A spraying drone carries its liquid in a tank slung between its legs. Datum: ground under the drone's centre; x aft, z up.

- Hold 10 litres of pesticide and drain to one outlet at x = 0, y = 0.
- Roof flat at z = 254; lowest point at least 75 mm up.
- Roof fixings for M5 screws: (±56, ±120), which carry the tank; (±56, ±55) for a battery tray; (-113, -42) and (-113, 96) for a pump. Two more in the rear wall at y = ±55, z = 225.
- Four 18 mm legs pass at x = ±56. Their axes are at y = ±168 at roof height and lean out 19 degrees downward.
- Seats for welded necks: filler, 45 mm hole at x = -273; outlet, 24 mm. A level switch needs a 16 mm hole in the floor at x = 70.
- The tank is vented. Landings triple the weight of the liquid and of 4 kg of batteries on the roof.
- 300 a year.

The shape is hollow, with a long spout, and only 300 are needed. Rotational moulding makes it in one piece with a cheap mould, and HDPE withstands pesticides. The wall is 3 mm.

The body is 321 mm long and 320 mm wide, and shallow, so that the liquid stays close under the roof that carries it. Beside the legs it narrows to 292 mm, which leaves about 15 mm of air, as the roof's edge is rounded by 14 mm. Below z = 173 it becomes a funnel with a flat floor at z = 88, where the outlet sits. The whole holds 10.65 litres to the roof.

A spout 68 mm wide carries the filler forward. Its underside slopes back toward the body, so nothing stays in it.

The main outer edges are rounded by at least 6 mm, because powder fills sharp corners badly. The roof has ten 7 mm holes and the rear wall two, for sealed M5 rivet nuts, as a thread cut in 3 mm of HDPE would strip.

The model, in CadQuery:

```python
"""Tank."""

import math
import cadquery as cq

LEG_X = 56
TANK_TOP, TANK_RIM, TANK_SUMP, TANK_WALL = 254, 173, 88, 3
TANK_PLAN = [(-152, 24, 15), (-134, 42, 9), (-134, 70, 9), (-153, 90, 16), (-153, 160, 34), (-88, 160, 16), (-70, 146, 9), (62, 146, 9), (80, 160, 16), (143, 160, 34), (143, 100, 12), (168, 75, 25)]
TANK_EDGE, TANK_CHINE = 14, 9
FUNNEL_TOP, FUNNEL_FOOT, FUNNEL_CORNER, FUNNEL_Z = (-130, 139, 142), (-88, 135, 52), 30, TANK_RIM + 6  # front, rear and half width
FILLER_X = -273
SPOUT_W = 68
SPOUT_EDGE = 6
SPOUT_KEEL = [(-320, 238), (-178, 213), (-156, TANK_RIM)]
NUTSERT_D = 7
HANGER_Y = 120
LEVEL_AT = (70, 0)
LEVEL_D = 16
TRAY_SCREWS = [(x, y) for x in (-LEG_X, LEG_X) for y in (-55, 55)]
PUMP_X = -113
PUMP_FEET = (-42, 96)
BAR_Z = 208
CLIP_Y = 55
CLIP_RISE = 17
TANK_TAIL = TANK_PLAN[-1][0]
TOP_NUTSERTS = [(x, y) for x in (-LEG_X, LEG_X) for y in (-HANGER_Y, HANGER_Y)] + TRAY_SCREWS + [(PUMP_X, y) for y in PUMP_FEET]


def outline(corners, grow=0):
    """A sketch through corners (x, y, radius), offset outward by `grow`."""
    wire = cq.Wire.makePolygon([cq.Vector(x, y) for x, y, _ in corners], close=True)
    face = cq.Face.makeFromWires(wire)
    for x, y, r in corners:
        if r:
            face = face.fillet2D(r, [v for v in face.Vertices() if math.dist(v.toTuple()[:2], (x, y)) < 0.01])
    wire = face.outerWire()
    if grow:
        wire = wire.offset2D(grow)[0]
    return cq.Sketch().face(wire)


def tank_body(inset=0):
    """The tank as the mould forms it, or with `inset` the room inside its wall."""
    corners = TANK_PLAN + [(x, -y, r) for x, y, r in TANK_PLAN[::-1]]
    vessel = (
        cq.Workplane("XY", origin=(0, 0, TANK_RIM + inset))
        .placeSketch(outline(corners[::-1], -inset))
        .extrude(TANK_TOP - TANK_RIM - 2 * inset)
        .faces(">Z").edges().fillet(TANK_EDGE - inset)
        .faces("<Z").edges().fillet(TANK_CHINE - inset)
    )

    slopes = [abs(a - b) / (FUNNEL_Z - TANK_SUMP) for a, b in zip(FUNNEL_TOP, FUNNEL_FOOT)]
    sections = []
    for sides, z in ((FUNNEL_FOOT, TANK_SUMP), (FUNNEL_TOP, FUNNEL_Z)):
        front, rear, half = [abs(side) - inset * (math.hypot(1, slope) - slope) for side, slope in zip(sides, slopes)]
        section = cq.Sketch().rect(front + rear, 2 * half).vertices().fillet(FUNNEL_CORNER - inset / 2).reset()
        sections.append(section.moved(cq.Location(cq.Vector((rear - front) / 2, 0, z + inset))))
    funnel = (
        cq.Workplane("XY")
        .placeSketch(*sections)
        .loft(ruled=True)
        .faces("<Z").edges().fillet(TANK_CHINE - inset)
    )

    keel_foot = TANK_RIM - 18
    keel = outline(
        [
            (SPOUT_KEEL[0][0], keel_foot, 0),
            (SPOUT_KEEL[-1][0] + 11, keel_foot, 0),
            (*SPOUT_KEEL[2], 0),
            (*SPOUT_KEEL[1], 15),
            (*SPOUT_KEEL[0], 0),
        ],
        inset,
    )
    width = SPOUT_W - 2 * inset
    spout = (
        cq.Workplane("XY", origin=(FILLER_X / 2, 0, TANK_TOP - inset))
        .slot2D(abs(FILLER_X) + width, width)
        .extrude(TANK_RIM - TANK_TOP + 2 * inset)
        .cut(cq.Workplane("XZ").placeSketch(keel).extrude(SPOUT_W, both=True))
    )
    spout = spout.edges("|Y").edges("<Z").fillet(12 - inset)
    spout = spout.edges("not (|Y or |Z)").fillet(SPOUT_EDGE - inset)

    return vessel.union(spout).union(funnel)


FILLER_SEAT = 45
OUTLET_SEAT = 24
REAR_NUTSERTS = [(y, BAR_Z + CLIP_RISE) for y in (-CLIP_Y, CLIP_Y)]

top = cq.Workplane("XY", origin=(0, 0, TANK_TOP))
sump = cq.Workplane("XY", origin=(0, 0, TANK_SUMP))
tail = cq.Workplane("YZ", origin=(TANK_TAIL, 0, 0))

outside, room = tank_body(), tank_body(TANK_WALL)
result = (
    outside.cut(room)
    .cut(top.pushPoints([(FILLER_X, 0)]).circle(FILLER_SEAT / 2).extrude(-2 * TANK_WALL))
    .cut(sump.circle(OUTLET_SEAT / 2).extrude(2 * TANK_WALL))
    .cut(sump.pushPoints([LEVEL_AT]).circle(LEVEL_D / 2).extrude(2 * TANK_WALL))
    .cut(top.pushPoints(TOP_NUTSERTS).circle(NUTSERT_D / 2).extrude(-2 * TANK_WALL))
    .cut(tail.pushPoints(REAR_NUTSERTS).circle(NUTSERT_D / 2).extrude(-2 * TANK_WALL))
)
```
